Needed: the ring that keeps a pickle jar from sliding off its base and ties the carrying handle to that base. 1,500 a year.

Datum: the base's flat land and its vertical axis.
- The land runs from 81.9 to 85.1 mm diameter, with a 2 mm raised step inside it. The ring is joined to the land.
- The jar's heel is 80.6 mm across, and its bottom is 2 mm above the land. Pressed glass varies, so allow 1 to 2 mm of play on diameter.
- The jar must lift clear easily: keep the ring under 18 mm high.
- Two vertical handle legs, 4.0 mm in diameter, stand 48 mm either side of the axis. Their ends are 6 mm above the land.
- Each leg pulls up with 20 N.
- Leaf-and-flower ornament outside, to suit silver tableware.
- Vinegar splashes and hand washing.

The legs stand outside the ring, so it needs two mounts as well as a band. I cast all of it in one piece of phosphor bronze by the lost-wax process. That avoids a band seam and two joints in the lifting path. It is silvered after soldering.

The bore is 82 mm, giving the heel 1.4 mm of play. A 1.5 mm wall fills the land and offers 393 mm² for solder. The band is 16 mm high, so the jar is free after a 14 mm lift.

Each mount is a 10 mm ball with a collar, on a 6.5 mm stub. Its socket is drilled 4.1 mm wide and 7.5 mm deep, after casting, to hold the solder gap. At 20 N the stub sees 20 × 5.5 / 27 = 4 MPa.

Six vine sprigs stand 0.3 mm proud of a sunk ground, which leaves 1.2 mm of wall. Their flanks run the way each die part draws. The ground is not sunk for 16 mm at each mount.

CAD program (CadQuery, mm):

```python
"""Gallery."""

from math import cos, radians, sin, sqrt, tan
import cadquery as cq

SOLDER = 0.1  # play on diameter in every soldered socket
GALLERY_Z = 20.0
GALLERY_R, GALLERY_H, GALLERY_ROUND = 42.5, 16.0, 0.8
GALLERY_WALL = 1.5
RELIEF, PANEL_Z, PANEL_H, SPRIG_ANGLE = 0.3, 7.7, 10.0, 52  # three sprigs stand in a sunk panel, front and back
LAND_W = 16.0  # the band is plain round each mount
BORDER_Z, BORDER_W = 1.3, 0.6  # the ring line below the panels
STALKS, STALK_W = [((-18, 0.6), (-1.2, -0.3), 2.8), ((-1.2, -0.3), (18, 0.6), -3.7)], 0.8  # each: start, end, sideways bow
FLOWER_AT, FLOWER_R, FLOWER_PETALS, FLOWER_PETAL_W = (7, 1), (0.9, 1.2, 3.6), 12, 1.0  # radii: eye, petals' roots, their tips
FRONDS, FROND_W = [((-8.6, 2.2), (-12.6, -0.6), -0.2), ((-8.8, 1.2), (-11.2, -4.2), -0.2), ((-8.2, 1.6), (-8.2, -4.4), 0),
                   ((-7.4, 0.6), (-5.2, -4.2), 0), ((-7, 1.8), (-3.2, -1.6), 0.1), ((-17.6, -0.2), (-13, 1), 0),
                   ((-17.2, -0.8), (-12.4, -2), 0), ((-16.8, -1.8), (-13, -4.4), 0), ((-17.8, -1.2), (-17, -4.5), 0),
                   ((-17.8, 1.9), (-15.2, 4.5), 0.2), ((-15, 3.4), (-11, 4.5), 0), ((-6.4, 3.4), (-1.4, 4.4), 0),
                   ((-3.8, 2.3), (1.8, 3.6), 0), ((-1.8, 1), (2.8, 1.6), 0), ((0.4, -0.6), (3.4, -1), 0),
                   ((-1.4, -1), (-3.2, -4.5), 0), ((-0.2, -2), (0, -4.6), 0), ((1.4, -3), (4, -4.6), 0),
                   ((11.2, -2.2), (11.8, 2.6), 0), ((12.8, -1.4), (13.6, 4.4), 0), ((14.8, -0.4), (15.4, 4), 0),
                   ((16.6, 0.6), (17.6, 4.5), 0), ((11.4, -4), (17.4, -4.2), 0), ((14.8, -3), (18.2, -2), 0)], 1.3
ROD_D = 4.0
LEG_X = 48.0
MOUNT_Z, BALL_R, COLLAR_D, COLLAR_H = 28.5, 5.0, 6.0, 5.0
STUB_D, SADDLE_D, SADDLE_T = 6.5, 9.0, 1.1
SOCKET_DEPTH = 7.5  # in each mount, from the collar's top


def socket(d):
    """A drilled hole with its point, from z = 0 downward."""
    r = (d + SOLDER) / 2
    return (
        cq.Workplane("XZ")
        .polyline([(0, 0), (0, -SOCKET_DEPTH - r * tan(radians(31))), (r, -SOCKET_DEPTH), (r, 0)])
        .close()
        .revolve(360, (0, 0, 0), (0, 1, 0))
    )


def stalk_side(start, end, bow, offset):
    """Start, middle and end of a stalk's arc, moved to its left by the offset."""
    a, b = cq.Vector(start), cq.Vector(end)
    half = (b - a) * 0.5
    left = cq.Vector(-half.y, half.x).normalized()
    r = (half.Length ** 2 + bow ** 2) / (2 * bow)
    middle = a + half + left * bow
    centre = middle - left * r
    return [centre + (p - centre) * (1 + offset / r) for p in (a, middle, b)]


def raised_sprig():
    """One repeat of the gallery's vine, as seen square on, drawn out past the front of the band."""
    x, y = FLOWER_AT
    petals = []
    for k in range(FLOWER_PETALS):
        angle = radians(360 * k / FLOWER_PETALS)
        root, tip = [(x - r * sin(angle), y + r * cos(angle)) for r in FLOWER_R[1:]]
        petals.append((root, tip, 0))

    # both stalks in one outline, with round ends
    (l0, l1, l2), (_, l3, l4) = [stalk_side(*stalk, STALK_W / 2) for stalk in STALKS]
    (r0, r1, r2), (_, r3, r4) = [stalk_side(*stalk, -STALK_W / 2) for stalk in STALKS]
    vine = (
        cq.Workplane("XZ", origin=(0, 0, PANEL_Z))
        .moveTo(l0.x, l0.y)
        .threePointArc(l1, l2)
        .threePointArc(l3, l4)
        .tangentArcPoint(r4, relative=False)
        .threePointArc(r3, r2)
        .threePointArc(r1, r0)
        .tangentArcPoint(l0, relative=False)
        .close()
        .moveTo(x, y)
        .circle(FLOWER_R[0])
    )
    for leaves, width in ((FRONDS, FROND_W), (petals, FLOWER_PETAL_W)):
        for a, b, bow in leaves:
            vine = vine.moveTo(*a).sagittaArc(b, bow + width / 2).sagittaArc(a, width / 2 - bow).close()
    return vine.extrude(GALLERY_R + 1)


def mount(drilled):
    """A ball with the handle's socket, on a stub and a saddle that reach into the band at +x."""
    stub = LEG_X - GALLERY_R
    collar_r = COLLAR_D / 2
    ball = (
        cq.Workplane("XZ")
        .moveTo(0, -BALL_R)
        .threePointArc((BALL_R, 0), (collar_r, sqrt(BALL_R ** 2 - collar_r ** 2)))
        .lineTo(collar_r, COLLAR_H)
        .lineTo(0, COLLAR_H)
        .close()
        .revolve(360, (0, 0, 0), (0, 1, 0))
        .faces(">Z")
        .edges()
        .fillet(0.4)
    )
    ball = ball.union(cq.Workplane("YZ").circle(STUB_D / 2).extrude(stub))
    ball = ball.union(
        cq.Workplane("YZ")
        .workplane(offset=stub - SADDLE_T)
        .circle(SADDLE_D / 2)
        .extrude(SADDLE_T + GALLERY_WALL / 2)
    )
    if drilled:
        ball = ball.cut(socket(ROD_D).translate((0, 0, COLLAR_H)))
    return ball


def sunk_ring(z, height):
    """What is cut from the band's outside to sink a ring of this height, centred on z."""
    return (
        cq.Workplane("XY", origin=(0, 0, z - height / 2))
        .circle(GALLERY_R + 1)
        .circle(GALLERY_R - RELIEF)
        .extrude(height)
    )


drilled = True

skin = cq.Workplane("XY").circle(GALLERY_R).extrude(GALLERY_H).faces("%CYLINDER").val()
tops = skin.intersect(raised_sprig().val()).clean().Faces()
draws = ((-SPRIG_ANGLE, (1, 0, 0)), (0, (0, 1, 0)), (SPRIG_ANGLE, (-1, 0, 0)))  # each sprig's flanks run the way that its die leaves
vine = cq.Workplane("XY").newObject(
    [
        cq.Solid.extrudeLinear(top.rotate((0, 0, 0), (0, 0, 1), angle), cq.Vector(way))
        for angle, way in draws
        for top in tops
    ]
)

band = (
    cq.Workplane("XY")
    .circle(GALLERY_R)
    .circle(GALLERY_R - GALLERY_WALL)
    .extrude(GALLERY_H)
    .faces(">Z")
    .edges(cq.selectors.RadiusNthSelector(-1))
    .fillet(GALLERY_ROUND)
)
left_mount = mount(drilled).translate((-LEG_X, 0, MOUNT_Z - GALLERY_Z))
band = band.union(left_mount).union(left_mount.rotate((0, 0, 0), (0, 0, 1), 180))

lands = cq.Workplane("XY").box(2 * LEG_X, LAND_W, 2 * GALLERY_H)
band = band.cut(sunk_ring(BORDER_Z, BORDER_W)).cut(sunk_ring(PANEL_Z, PANEL_H).cut(lands))

band = band.union(vine, clean=False).union(vine.rotate((0, 0, 0), (0, 0, 1), 180), clean=False)

result = band
```
